- The panel closes the rear right quarter of a drone's hub against rain and lets warm air out.
- Datum: hub axis at the height of the arms; x to the right, y aft, z up.
- The canopy ends at an upright edge at y 9 and a rim at z 26, joined by a 10 mm radius. At the rim its outside lies at x 49, at y 70 and 66 mm out along the arm, with a 14 mm corner at the side and a 26 mm one at the rear. The left panel begins at x −0.15.
- Inside, hub plates reach x 46.7, y 67.7, and 63.7 mm out along the arm. The lower one lies from z −17.5 to −15.5, the upper one from z 15.5 to 17.5.
- M2.5 screws go into blocks with faces at x 47 (y 18.5, z −3) and y 68 (x 4, z −3), and into a canopy tab behind x 47 (y 23, z 21.7).
- A 25 mm arm leaves level, 36° to the right of straight aft, and must slide out with the panel in place.
- No load but handling.
- 150 a year; no tooling budget.

One piece has to wrap a side, a slanted face and half the rear, and carry a tube collar at an angle. With 150 a year and no money for a mould, I have it sintered from PA12 powder, where the collar costs nothing extra.

The wall is 2 mm and rests on the blocks. It keeps 0.3 mm from the canopy's edges and follows its 10 mm corner. The skirt runs down to z −23, below the lower hub plate.

The collar is bored 25.6 mm, so the 25 mm arm slides through with 0.3 mm all round. It reaches 88 mm from the axis, which makes a long gap for rain to cross. It begins at 61 mm, because toward the side the rounded wall falls back to 62.5 mm: a collar that began at the flat wall's inner face, at 64 mm, would leave a notch up to 1.5 mm wide and 15 mm high at its foot, which just breaks into the bore. At 29.5 mm across it fits between the hub plates, with 0.75 mm to each. Two upright slots in the side and two in the rear, each 2.6 × 24 mm, let air through. A raised frame, 2.2 mm wide and 1.4 high, runs round the side field. Three 2.8 mm holes take the screws.

The model, in CadQuery:

```python
"""Right panel. Here z = 0 lies 316 mm below the arms' axis, and x points to the left, so the panel lies at negative x."""

import math
import cadquery as cq

CLEAR = {2: 2.3, 2.5: 2.8, 3: 3.3, 4: 4.4, 5: 5.3}  # clearance holes
ARM_Z = 316
AZIMUTHS = [-90 + 72 * k for k in range(5)]
CLAMP_RS = (35, 49)
CLAMP_H = 15.5
HUB_FLOOR = ARM_Z - CLAMP_H
BODY_W, BODY_REAR, BODY_CORNER = 98, 70, 66
BODY_RADII = (14, 26)  # side and rear corners
SKIRT_Z, RIM_Z, WALL, SEAM = 293, 342, 2, 0.3
SKIRT_TO = 9
PANEL_CORNER = 10
COLLAR_D, COLLAR_FROM, COLLAR_END, ARM_HOLE = 29.5, 61, 88, 25.6  # it begins far enough in to meet the rounded corner all round
FRAME_W, FRAME_H, FRAME_END, FRAME_TOP = 2.2, 1.4, 39.5, 335.5
VENT_YS, OUTLET_XS, VENT_Z, VENT = (27.5, 32.5), (10, 15), 318, (2.6, 24)
POST = 7
BLOCK_SCREW = 12.5
SIDE_POST = (BODY_W / 2 - WALL - POST / 2, 18.5)
REAR_POST = (4, BODY_REAR - WALL - POST / 2)
TAB_Z = 337.7
SIDE_TAB_Y = 23
REAR_ARM = AZIMUTHS[3]


def polar(r, angle):
    a = math.radians(angle)
    return r * math.cos(a), r * math.sin(a)


def across_y(y):
    """The plane at y: its sketch's axes are x and z, its normal is -y."""
    return cq.Workplane("XZ", origin=(0, y, 0))


def across_x(x):
    """The plane at x: its sketch's axes are y and z, its normal is +x."""
    return cq.Workplane("YZ", origin=(x, 0, 0))


def across_arm(azimuth, r):
    """The plane across the arm at r, centred on the arm's axis."""
    return cq.Workplane(cq.Plane(
        origin=(*polar(r, azimuth), ARM_Z),
        xDir=(*polar(1, azimuth + 90), 0),
        normal=(*polar(1, azimuth), 0),
    ))


def body(inset=0):
    """The part of the body that the panel covers."""
    w, corner, rear = BODY_W / 2 - inset, BODY_CORNER - inset, BODY_REAR - inset
    c, s = polar(1, REAR_ARM)
    middle, front = -SEAM / 2, SKIRT_TO + SEAM
    points = [
        (middle, front),
        (-w, front),
        (-w, (corner + w * c) / s),
        ((corner - rear * s) / c, rear),
        (middle, rear),
    ]
    return (
        cq.Workplane("XY", origin=(0, 0, SKIRT_Z))
        .polyline(points).close()
        .extrude(RIM_Z - SEAM - SKIRT_Z)
        .edges("|Z and <X").edges(">Y").fillet(BODY_RADII[0] - inset)
        .edges("|Z and >Y").edges("<X").fillet(BODY_RADII[1] - inset)
    )


def frame_block(inset):
    return (
        across_x(-BODY_W / 2)
        .center((SKIRT_TO + FRAME_END) / 2, (SKIRT_Z + FRAME_TOP) / 2)
        .rect(FRAME_END - SKIRT_TO - 2 * inset, FRAME_TOP - SKIRT_Z - 2 * inset)
        .extrude(-FRAME_H)
        .edges("|X").fillet(7 - inset)
    )


panel = body().cut(body(WALL))
panel = panel.faces("<Y").edges(">Z").fillet(PANEL_CORNER - SEAM)

# raised frame round the field
panel = panel.union(frame_block(1).cut(frame_block(1 + FRAME_W)))

panel = panel.union(across_arm(REAR_ARM, COLLAR_FROM).circle(COLLAR_D / 2).extrude(COLLAR_END - COLLAR_FROM))
panel = panel.cut(across_arm(REAR_ARM, CLAMP_RS[1]).circle(ARM_HOLE / 2).extrude(COLLAR_END))

side_vents = (
    across_x(-BODY_W / 2)
    .pushPoints([(y, VENT_Z) for y in VENT_YS])
    .slot2D(VENT[1], VENT[0], 90)
    .extrude(WALL)
)
side_holes = (
    across_x(-BODY_W / 2)
    .pushPoints([(SIDE_POST[1], HUB_FLOOR + BLOCK_SCREW), (SIDE_TAB_Y, TAB_Z)])
    .circle(CLEAR[2.5] / 2)
    .extrude(WALL)
)
panel = panel.cut(side_vents).cut(side_holes)

# air outlet
outlet = (
    across_y(BODY_REAR + 1)
    .pushPoints([(-x, VENT_Z) for x in OUTLET_XS])
    .slot2D(VENT[1], VENT[0], 90)
    .extrude(2 * WALL + 2)
)
rear_hole = (
    across_y(BODY_REAR + 1)
    .center(-REAR_POST[0], HUB_FLOOR + BLOCK_SCREW)
    .circle(CLEAR[2.5] / 2)
    .extrude(2 * WALL + 2)
)

result = panel.cut(outlet).cut(rear_hole)
```
